Upper housing for a bench syringe pump, 500 a year: it carries drive and syringe, up to 2.5 kg when lifted, and sheds reagent and 70% ethanol. In mm from mid-footprint at bench level (x right, y back), end plates close it at x ±112.5; a floor pan's M3 screws cross its front and back, y ±80, at x ±91.5, z 8.4. Its panel, z 34, ends at y -7 and takes a 226 x 69 key film, an 89 x 40 pane and a display's 93 x 55 screw pattern, both about (-48, -42), 3.5 mm key plungers at (24/41.5/59, -24.5/-42.25) and (32.75/50.25, -60), and their board's screws at (21.5/61.5, -33.5/-60); its deck, z 58, takes base screws at (-20.5/52.5, 28/74), motor screws at (90.5/102.5, 36/66), a 6 x 15 belt at (96.5, 51) and a 10 mm grommet hole at (-65, 55).

Front, panel, riser, deck and back are one piece of 1.5 mm aluminium 5052, laser-cut and bent four times, so no seam lies where drips run from deck to panel. All bends have the same 1.5 mm inside radius. The ends and the underside stay open for the end plates and the pan.

An M3 thread cut in 1.5 mm sheet would have only three turns. Where the sheet must hold a screw it therefore has 4.2 mm holes for clinch nuts and standoffs. The rear pair in the deck comes within 0.9 mm of a bend and is drilled after bending, so that it stays round. Screws that only pass through get 3.8 mm.

The pane has 0.3 mm of play all round, and each key plunger a 6 mm hole. The 14 x 20 mm belt slot leaves 4 mm beside the belt and 2.5 mm outside its two runs. Grey powder goes on after the end plates are welded, as welding would burn it.

The model, in build123d:

```python
"""Shell."""

import math
from build123d import *

WIDTH, DEPTH = 230, 160
FOOT_H = 3
PANEL_Z, DECK_Z, RISER_Y, RISER_LEAN = 34, 58, -7, 10
SHELL_T = 1.5
WALL_T = 2.5
INSIDE_X = WIDTH / 2 - WALL_T
CASE_SCREW_X, CASE_SCREW_Z = 91.5, 8.4
M3_LOOSE = 3.8
CLINCH_HOLE = 4.2
WINDOW_AT = (-48, -42)
PANE = (89, 40)
KEY_X, KEY_Y, KEY_PITCH = 41.5, -42.25, (17.5, 17.75)
KEYS = [(KEY_X + i * KEY_PITCH[0], KEY_Y + j * KEY_PITCH[1]) for i, j in ((-1, 1), (0, 1), (1, 1), (-1, 0), (0, 0), (1, 0), (-0.5, -1), (0.5, -1))]
KEY_HOLE = 6
LCD_POSTS = [(WINDOW_AT[0] + i * 46.5, WINDOW_AT[1] + j * 27.5) for i in (-1, 1) for j in (-1, 1)]  # 20 x 4 module, holes 93 x 55
KEY_POSTS = [(KEY_X + i * 20, y) for i in (-1, 1) for y in (-33.5, -60)]
AXIS_Y = 51
RIGHT_X = 76
RIGHT_T = 8
DECK_SCREWS = [(x, y) for x in (-20.5, 52.5) for y in (-23, 23)]
BRACKET_SCREWS = [(x, y) for x in (90.5, 102.5) for y in (-15, 15)]
WIRE_AT = (-65, 4)
WIRE_HOLE = 10
SHIM_T = 1
PULLEY_X = RIGHT_X + RIGHT_T + SHIM_T
BELT_X = PULLEY_X + 11.5
BELT_SLOT, SLOT_R = (14, 20), 3.5  # cut here in the deck; the 5 mm base plate that lies on it has the same slot and rims it against spills


def on_deck(points):
    return [(x, AXIS_Y + y) for x, y in points]


def case_outline(low):
    """The case seen from the side, down to the height low."""
    crest = RISER_Y + (DECK_Z - PANEL_Z) * math.tan(math.radians(RISER_LEAN))
    with BuildSketch() as outline:
        Polygon((-DEPTH / 2, low), (DEPTH / 2, low), (DEPTH / 2, DECK_Z), (crest, DECK_Z), (RISER_Y, PANEL_Z), (-DEPTH / 2, PANEL_Z), align=None)
        corners = outline.vertices().filter_by(lambda v: v.Y > low)
        fillet(corners.filter_by(lambda v: v.X != RISER_Y), 2 * SHELL_T)
        fillet(outline.vertices().sort_by_distance((RISER_Y, PANEL_Z))[0], SHELL_T)
    return outline.sketch


outline = case_outline(-FOOT_H)
with BuildPart() as shell:
    with BuildSketch(Plane.YZ):
        add(outline)
        offset(amount=-SHELL_T, mode=Mode.SUBTRACT)
    extrude(amount=INSIDE_X, both=True)
    split(bisect_by=Plane.XY.offset(FOOT_H))
    with BuildSketch(Plane.XY.offset(PANEL_Z)):
        with Locations(WINDOW_AT):
            RectangleRounded(PANE[0] + 0.6, PANE[1] + 0.6, 1)
        with Locations(KEYS):
            Circle(KEY_HOLE / 2)
        with Locations(LCD_POSTS + KEY_POSTS):
            Circle(CLINCH_HOLE / 2)
    extrude(amount=-SHELL_T, mode=Mode.SUBTRACT)
    with BuildSketch(Plane.XY.offset(DECK_Z)):
        with Locations(on_deck(DECK_SCREWS)):
            Circle(CLINCH_HOLE / 2)
        with Locations(on_deck(BRACKET_SCREWS)):
            Circle(M3_LOOSE / 2)
        with Locations(on_deck([WIRE_AT])):
            Circle(WIRE_HOLE / 2)
        with Locations((BELT_X, AXIS_Y)):
            RectangleRounded(*BELT_SLOT, SLOT_R)
    extrude(amount=-SHELL_T, mode=Mode.SUBTRACT)
    with Locations(Plane.XZ), Locations((-CASE_SCREW_X, CASE_SCREW_Z), (CASE_SCREW_X, CASE_SCREW_Z)):
        Hole(M3_LOOSE / 2)

result = shell.part
```
